- Closes the output side of an oil-filled worm gear unit and holds one shaft bearing and the shaft seal.
- Datum: the housing's face. It has a 100 mm bore and four M6 threads on a 114 mm circle.
- Bearing: taper roller, 40 x 68 x 19, its outer ring 14.5 wide. The ring's back lies 4 mm inside the datum, and the ring points inward.
- Shaft seal: 45 x 62 x 8.
- The worm wheel's hub begins 23 mm inside the datum.
- The unit is screwed to a 19 mm plate, and the cover stands in that plate's 130 mm bore. The unit must shift by 1 mm either way to set the gear mesh.
- Radial load on the bearing: up to 16 kN.
- 90 a year.

Everything here is round and must be concentric, so the cover is turned from 6061-T6.

The flange is 128 mm across, which gives the 1 mm of shift in the plate's bore. It is 10 mm thick; with the screw heads it stays within the 19 mm plate.

A spigot of 100 h6 (99.978 to 100 mm) reaches 20 mm into the housing and stops 3 mm before the wheel's hub. It is there to carry the bearing's radial load straight into the housing, so that the screws take only its thrust. It has to fit closely for that: four M6 screws at about 9 kN each hold only 4 x 9 kN x 0.15 = 5 kN by friction, so under 16 kN the cover slips until the spigot touches. With a spigot of 99.9 mm that is up to 0.1 mm when the drive reverses, which takes the bearing and the wheel off centre. With h6 in a housing bore of 100 H7 (100 to 100.035 mm), which is asked of the housing's designer, it is 0.03 mm in the middle of both tolerances and 0.057 mm at most. The bearing seat is 67.97 mm for a light press fit and opens on the spigot's side, so both can be cut in one setting. The pressure is 16 kN / (68 x 14.5) = 16 MPa.

The seal sits in a 62 mm bore in front of the bearing. A groove 3 wide, its floor 1.5 below the housing's bore, takes an O-ring of 2 mm cord against the housing.

CAD program (build123d, mm):

```python
"""Output cover."""

import math
from types import SimpleNamespace
from build123d import *

Z = Vector(0, 0, 1)
CLEAR = {5: 5.5, 6: 6.6, 8: 9, 10: 11, 12: 13.5, 16: 17.5, 20: 22}  # ISO 273 clearance holes
BREAK = 0.5
SNUG = 0.011  # the spigot below the housing's bore: the middle of 100 h6, for a bore of 100 H7
PRESS = 0.03
SMALL = SimpleNamespace(
    a=60, module=2.5, teeth=31, starts=5, worm_d=38, worm_l=50, worm_neck=22, rim=24, hub=(54, 44), chamber=100, screw=6, cover_screws=4, screw_l=(20, 25),
    thick=90, half=66, seat_play=2, nose=108, bolt=10, bolt_x=(-54, 96), bolt_y=54, bolt_l=110, cover=128, cover_pcd=114, worm_pcd=62, worm_cover=76, barrel=88,
    bearing=("32008", 40, 68, 19, 14.5), worm_bearing=("30303", 17, 47, 15.25, 12), worm_seat=42, seal=(45, 62, 8), worm_seal=(16, 30, 7),
    key=(12, 8, 40, 5), worm_key=(5, 5, 20, 3), clip=(37.5, 1.75, 1.85), coupling=(56, 80, 24), lantern=106, felt=100, shims=(55, 37),
    motor=142, motor_l=320, spigot=130, motor_pcd=165, motor_screw=10, motor_shaft=(32, 58), rated=18, peak=40, efficiency=0.9, plug=-Z)
COVER_T = 10
GROOVE_W = 3
GROOVE_DEEP = 1.5
GROOVE_AT = 3
SHIM = 0.5  # DIN 988, chosen at assembly to set each pair of taper bearings


def polar(r, angle):
    return r * math.cos(angle), r * math.sin(angle)


def ring(pcd, count):
    return [polar(pcd / 2, (k + 0.5) * math.tau / count) for k in range(count)]


def outline(points, radius=0, plane=Plane.XY):
    """A polygon with its corners rounded."""
    if sum(a[0] * b[1] - a[1] * b[0] for a, b in zip(points, points[1:] + points[:1])) < 0:
        points = points[::-1]
    with BuildSketch(plane) as sketch:
        Polygon(*points, align=None)
        if radius:
            fillet(sketch.vertices(), radius)
    return sketch.sketch


def both_sides(half):
    return half + [(-x, y) for x, y in reversed(half)]


def contour(steps, side=1):
    """(r, z) along turned steps (diameter, length) from z = 0, with a lead-in on each free edge. side: 1 outside, -1 in a bore."""
    points, z = [], 0
    for k, (d, length) in enumerate(steps):
        r = d / 2
        free = [d > 0 and (j in (-1, len(steps)) or side * (d - steps[j][0]) > 0) for j in (k - 1, k + 1)]
        size = [BREAK if j in (-1, len(steps)) else min(BREAK, abs(d - steps[j][0]) * 0.3) for j in (k - 1, k + 1)]
        points += [(r - side * size[0], z), (r, z + size[0])] if free[0] else [(r, z)]
        z += length
        points += [(r, z - size[1]), (r - side * size[1], z)] if free[1] else [(r, z)]
    return points


def turned(outside, inside=()):
    """Half the section of a turned piece, to revolve about Z."""
    rim = contour(outside)
    bore = contour(inside or [(0, rim[-1][1])], -1)
    return outline(rim + bore[::-1], plane=Plane.XZ)


def holes(d, points, plane=Plane.XY, depth=None):
    with Locations(*[plane * Pos(*p) for p in points]):
        Hole(d / 2, depth)


def ring_groove(d, z):
    """An O-ring's groove in a spigot that fits the bore d."""
    revolve(outline([(d / 2 + r, z + dz) for r, dz in both_sides([(GROOVE_DEEP, -GROOVE_W / 2), (GROOVE_DEEP, GROOVE_W / 2)])], plane=Plane.XZ), Axis.Z, mode=Mode.SUBTRACT)


def bearing_back(g):
    return g.hub[1] / 2 + g.bearing[3]


def cover_steps(g, shut):
    """Outside and bore of an output cover, from its outer face."""
    spigot, shoulder = g.thick / 2 - g.hub[1] / 2 - 3, COVER_T + g.thick / 2 - bearing_back(g) - SHIM * shut
    bore = [(0, 6), (g.seal[1], shoulder - 6)] if shut else [(g.seal[1], shoulder)]
    return [(g.cover, COVER_T), (g.chamber - SNUG, spigot)], bore + [(g.bearing[2] - PRESS, COVER_T + spigot - shoulder)]


g = SMALL
shut = False

with BuildPart() as cover:
    revolve(turned(*cover_steps(g, shut)), Axis.Z)
    ring_groove(g.chamber, COVER_T + GROOVE_AT)
    holes(CLEAR[g.screw], ring(g.cover_pcd, g.cover_screws))

result = cover.part
```
